The lidar on a robot's mast turns on a servo whose small shaft mustn't take knocks. The turret has a flange at its foot, and something has to hold that flange down while letting it turn.

- Turret: drum 68 mm across, flange 78 mm across and 3 mm thick.
- The flange runs on a 1 mm thrust ring that lies on the flat top of the mast's base.
- The base offers pilots for 3.5 mm tapping screws at (±42, ±19) mm from the turning axis.
- The turret pans 90° each way at up to 90° a second.
- A careless push of 50 N can come 270 mm above the flange.
- The part goes on from above, over the finished drum.
- Outdoors, unlubricated. One per robot, 20 a year.

A push of 50 N at 270 mm is 13.5 N m, which tries to lift one edge of the flange. Spread over about 74 mm, that is some 180 N on a short stretch of lip. The part is therefore a stiff ring, printed in PA12, which also slides well enough on the flange without grease.

The ring is 88 mm across and 7.5 mm high. A recess 79 mm wide and 4.3 mm deep takes thrust ring and flange with 0.3 mm to spare, so the turret turns freely but can't tip far. As the turret is drawn, though, this doesn't keep a knock off the servo: the turret's 6 mm foot is screwed hard to the servo's horn, so the shaft takes the push until the flange's edge has risen that 0.3 mm, and only then does the lip bear. The turret's designer is therefore asked, before the ring is made, to let the foot rise 0.5 mm on the horn: its four M2.5 screws, 12 mm long with washers under their heads, go through sleeves 6.5 mm long that slide in holes reamed to 4 mm. The shaft then turns the turret but doesn't hold it down: of a knock it takes at most the 50 N sideways, not the 13.5 N m. In return the lidar can rock by 0.3 mm in 78, or 0.2°. Above the recess a lip 3.2 mm thick reaches 4.5 mm over the flange. Its 69 mm hole passes the drum with 0.5 mm all round.

The screws lie 46 mm from the axis, outside the recess. Four round ears of 11 mm carry them, so the whole ring needn't grow.

The part in CadQuery (millimetres):

```python
"""Turret keeper. Holds the turret's flange on the thrust ring, so that a knock on the mast doesn't reach the servo's shaft."""

import cadquery as cq

PLAY = 0.5
TAPPING_CLEAR = 4.0
QUARTERS = ((1, 1), (-1, 1), (-1, -1), (1, -1))
TURRET_D = 68
THRUST_T = 1
TURRET_FLANGE, TURRET_FLANGE_T, KEEPER_D, KEEPER_T = 78, 3, 88, 7.5
KEEPER_SCREWS = [(sx * 42, sy * 19) for sx, sy in QUARTERS]


flange_recess = (
    cq.Workplane("XY")
    .circle(TURRET_FLANGE / 2 + PLAY)
    .extrude(THRUST_T + TURRET_FLANGE_T + 0.3)
)

keeper = (
    cq.Workplane("XY")
    .circle(KEEPER_D / 2)
    .extrude(KEEPER_T)
    .pushPoints(KEEPER_SCREWS)
    .circle(11 / 2)
    .extrude(KEEPER_T)
    .cut(flange_recess)
    .faces(">Z")
    .workplane(origin=(0, 0, KEEPER_T))
    .hole(TURRET_D + 2 * PLAY)
    .pushPoints(KEEPER_SCREWS)
    .hole(TAPPING_CLEAR)
)

result = keeper
```
